- Closes the gears under one corner of a quadcopter and carries that corner on the ground.
- Datum: rotor axis and the flat underside of the pod; depths downward, x outboard (mm).
- Floor: 21 deep.
- Wheel: radius 10.8, down to 5.7; its shaft's head, 3 across, to 7.0.
- Motor: axis at x -12.4; its holder, radius 4.9, down to 3.0; pinion radius 2.3 and shaft down to 6.6. It needs air.
- Pod: takes 1.4 screws at (11.3, ±8.4) and (-24.5, 0); locating hole 1.6 across at x -21.
- A removable guard leaves a radius of 12.9 free on the outboard side and, round each of the two screws there, a bay of radius 1.9 that opens inward.
- Landing: the whole 130 g may come down on this corner first, 1.3 N at rest and several times that in a hard landing.
- 200,000 a year, in reach of children's fingers.

Cover and foot are one moulding, since both belong under the rotor. Polypropylene lets the foot give in a hard landing instead of cracking.

The body follows the wheel and the motor's holder: radius 12.4 round the wheel, 6.2 round the holder and 8.4 deep. With 0.8 mm walls this leaves about 0.5 mm beside the wheel and 0.4 mm beside the holder. The shaft's head turns over the open top of the hollow foot.

The foot is a hollow cone that narrows to 3.4 mm across at 21 mm depth. Six gussets spread its load into the cover's floor. Between them lie six vents, and a 3.6 mm hole opens the floor near the motor's axis.

Three ears 1 mm thick take the screws. A 1.5 mm pin enters the pod's hole and places the cover's tail; the cover can still swing a little about it until an outboard screw goes in.

CAD program (build123d, mm):

```python
"""Gear cover."""

import functools
from math import atan2, cos, degrees, hypot, radians, sin, sqrt, tan
from build123d import *

SPLIT = 25.5  # the joint between the pod's two shells, above the floor
WALL = 0.9
DRAFT = 0.6  # degrees, on a post that is given no other
ARM_DEPTH = 4.5  # of each shell
EAR_R, EAR_ANGLE, TAIL_EAR, EAR_T, LEG_W = 14.1, 36.5, 24.5, 1, 3.4  # the three screws of a pod
EARS = [(EAR_R * cos(radians(a)), EAR_R * sin(radians(a))) for a in (EAR_ANGLE, -EAR_ANGLE)] + [(-TAIL_EAR, 0)]
CLEAR = 1.6
PIN_D = 1.5
MODULE = 0.4
PINION_TEETH = 9
GEAR_TEETH = 53
CENTRES = MODULE * (PINION_TEETH + GEAR_TEETH) / 2
COVER_WALL, COVER_R, COVER_TAIL_R, COVER_PROFILE = 0.8, 12.4, 6.2, [(0, 0), (0.3, 6.1), (3, 8.4)]
FOOT = [(4.2, 0), (2.6, SPLIT - ARM_DEPTH - 1), (1.7, SPLIT - ARM_DEPTH)]
COVER_VENTS, COVER_VENT_R, MOTOR_VENT, COVER_PIN = 6, (4.9, 10.4), 3.6, 21
FOOT_GUSSET = [(3, 0), (9.2, 0), (9.2, 0.8), (3, 4.5)]  # (radius, depth under the cover)


def ruled(wires):
    """A straight loft through the wires, with true planes where its sides are flat."""
    faces = Solid.make_loft(wires, True).faces()
    for n, face in enumerate(faces):
        if face.geom_type == GeomType.BSPLINE:
            a, b, c, d = (face.position_at(u, v) for u, v in ((0, 0), (1, 0), (1, 1), (0, 1)))
            if (face.position_at(0.5, 0.5) - (a + b + c + d) / 4).length < 1e-7 and abs((b - a).cross(d - a).normalized().dot(c - a)) < 1e-7:
                faces[n] = Face(Wire.make_polygon([a, b, c, d]))
    return Solid(Shell(faces))


def post(x, y, d, root, tip, draft=DRAFT):
    """A boss or core pin of this diameter at its tip, which grows toward its root."""
    plane, length = Plane((x, y, root), x_dir=(1, 0, 0), z_dir=(0, 0, tip - root)), abs(tip - root)
    return Solid.make_cone(d / 2 + length * tan(radians(draft)), d / 2, length, plane) if draft else Solid.make_cylinder(d / 2, length, plane)


def mitre(a, b, c, offset):
    """The corner b of a path, moved to the right of it."""
    normals = [((q[1] - p[1]) / (n := hypot(q[0] - p[0], q[1] - p[1])), (p[0] - q[0]) / n) for p, q in ((a, b), (b, c))]
    reach = offset / (1 + normals[0][0] * normals[1][0] + normals[0][1] * normals[1][1])
    return tuple(b[i] + reach * (normals[0][i] + normals[1][i]) for i in (0, 1))


def inward(profile, wall):
    """The profile of the room behind a wall. It runs on past the rim."""
    if not wall:
        return profile
    (i0, z0), (i1, z1) = profile[:2]
    lean = (i1 - i0) / (z1 - z0)
    path = [(i0 - 3 * lean, z0 - 3), (i0 - 2 * lean, z0 - 2), *profile[1:], (profile[-1][0] + 1, profile[-1][1])]
    first, *rest = [mitre(a, b, c, wall) for a, b, c in zip(path, path[1:], path[2:])]
    if len(rest) > 1 and rest[-1][1] < rest[-2][1] + 0.1:  # a small edge break leaves a plain corner inside
        rest[-2:] = [(first[0] + lean * (rest[-1][1] - first[1]), rest[-1][1])]
    return [(first[0] + lean * (z0 - 1 - first[1]), z0 - 1), *rest]


def egg(big, small, apart, profile, wall=0, way=1):
    """A body on two circles and their tangents, the small one along x."""
    c, wires = (big - small) / apart, []
    for inset, z in inward(profile, wall):
        a, b, s, z, end = big - inset, small - inset, sqrt(1 - c * c), way * z, apart / abs(apart)
        p = [(a * c, a * s, z), (-end * a, 0, z), (a * c, -a * s, z), (apart + b * c, -b * s, z), (apart + end * b, 0, z), (apart + b * c, b * s, z)]
        wires.append(Wire([Edge.make_three_point_arc(*p[:3]), Edge.make_line(p[2], p[3]), Edge.make_three_point_arc(*p[3:]), Edge.make_line(p[5], p[0])]))
    return ruled(wires)


def turned(profile, wall=0, way=1):
    """A round body on a profile of (radius, height). With a wall: the room in it."""
    path = [(-i, 0, way * z) for i, z in inward([(-r, z) for r, z in profile], wall)]
    return Solid.revolve(Face(Wire.make_polygon([(0, 0, path[0][2]), *path, (0, 0, path[-1][2])])), 360, Axis.Z)


def sector(r0, r1, span, z0, z1):
    face = Face(Wire.make_polygon([(r0, 0, z0), (r1, 0, z0), (r1, 0, z1), (r0, 0, z1)]))
    return Solid.revolve(face, span, Axis.Z).rotate(Axis.Z, -span / 2)


def cover_body(wall=0):
    return egg(COVER_R, COVER_TAIL_R, -CENTRES, COVER_PROFILE, wall, -1) + turned(FOOT, wall, -1)


@functools.cache
def make_gear_cover():
    """Polypropylene, so that the foot gives in a hard landing."""
    depth = COVER_PROFILE[-1][1]
    with BuildPart() as cover:
        add(cover_body())
        with BuildSketch():
            for x, y in EARS:
                with Locations((x / 2, y / 2)):
                    SlotCenterToCenter(hypot(x, y), LEG_W + 0.2, rotation=degrees(atan2(y, x)))
        extrude(amount=-EAR_T)
        flanks = [Wire.make_polygon([(r, s * (COVER_WALL / 2 + 0.1 - h * tan(radians(1))), 0.3 - depth - h) for r, h in FOOT_GUSSET]) for s in (1, -1)]
        with PolarLocations(0, COVER_VENTS, 180 / COVER_VENTS):
            add(ruled(flanks))
        add(cover_body(COVER_WALL), mode=Mode.SUBTRACT)
        add(post(-COVER_PIN, 0, PIN_D, 0, WALL - 0.1, 0))
        add([post(x, y, CLEAR, 0, -EAR_T, 0) for x, y in EARS], mode=Mode.SUBTRACT)
        add(post(-CENTRES - 1, 0, MOTOR_VENT, -depth - 1, -depth + COVER_WALL + 0.1, 0), mode=Mode.SUBTRACT)
        with PolarLocations(0, COVER_VENTS):
            add(sector(*COVER_VENT_R, 360 / COVER_VENTS - 16, -depth - 1, -COVER_PROFILE[1][1]), mode=Mode.SUBTRACT)
    return cover.part


result = make_gear_cover()
```
